- Closes the outlet of a lift-out spray tank and forms the half of its coupling that travels with the tank.
- Measure downward from the open end of the tank's neck, which is 22 mm long and has a 50 x 3 mm outside thread over its last 15 mm. A flat gasket 50 x 40 x 2 seals that end.
- A strainer cage, Ø34, stands inside and is welded in place.
- A poppet with a flat gasket 22 x 14 x 2 shuts the outlet under a 5 N spring. Its fins, 14.2 mm across, need a guide.
- Below, an O-ring at 12.7 mm seals on a 22 mm diameter. A fixed 4.6 mm pin reaches up to 18 mm. The receiving socket's floor is at 32 mm.
- On the way in, everything round the neck passes a throat of 56.8 mm.
- Flow 10 L/min of crop chemicals in water. 1,000 needed yearly.

Polypropylene stands up to most spray mixtures and welds to a polypropylene cage. The body is moulded with a plain core, then the 50 x 3 thread is cut on a lathe; at 1,000 a year that saves an unscrewing mould.

The cup is 55.6 mm across, which leaves 0.6 mm a side in the throat. Its floor lies 1.6 mm below the neck's end, so the 2 mm gasket is squeezed by 0.4 mm.

The 22 mm spigot ends at 26 mm, past the O-ring and 6 mm above the socket's floor. A chamfered tip enters the ring without cutting it. The bore narrows from 15.2 to 14.6 mm and guides the fins.

The seat is a land only 0.8 mm wide round the bore, about 40 mm². The 5 N spring gives 0.13 MPa on it, far above the few kilopascals of a full tank. The ring-shaped recess outside the land, 0.8 mm deep, locates the cage.

The part in CadQuery (millimetres):

```python
"""Valve body. Screws on the tank's outlet; its spigot enters the socket, and a narrow land round the bore is the poppet's seat.
z points up, and the open end of the tank's neck is at z = -36."""

import cadquery as cq

OUTLET_D = 50
NUT_MOUTH = 4.5
VALVE_FLOOR = -37.6
SPIGOT_D = 22
SPIGOT_END = -62


def nut_bore(d, floor, rim):
    """A threaded bore from its floor to its plain mouth."""
    step = rim - NUT_MOUTH
    return [(d / 2, floor), (d / 2, step), (d / 2 + 0.2, step), (d / 2 + 0.3, rim)]


VALVE_RIM, CAGE_D, CAGE_FOOT, SEAT_D = -19, 34, VALVE_FLOOR - 0.8, 16.8

r, s, under = OUTLET_D / 2, SPIGOT_D / 2, VALVE_FLOOR - 3.4
body = (
    cq.Workplane("XZ")
    .polyline([(r + 2.8, VALVE_RIM), (r + 2.4, under + 1), (r + 1.4, under), (s + 0.1, under), (s - 0.1, SPIGOT_END + 2),
               (s - 1.2, SPIGOT_END), (7.3, SPIGOT_END), (7.6, VALVE_FLOOR), *nut_bore(OUTLET_D, VALVE_FLOOR, VALVE_RIM)])
    .close()
    .revolve(360, (0, 0, 0), (0, 1, 0))
)
cage_seat = (
    cq.Workplane("XY", origin=(0, 0, CAGE_FOOT))
    .circle((CAGE_D + 0.1) / 2)
    .circle(SEAT_D / 2)
    .extrude(VALVE_FLOOR - CAGE_FOOT)
)

result = body.cut(cage_seat)
```
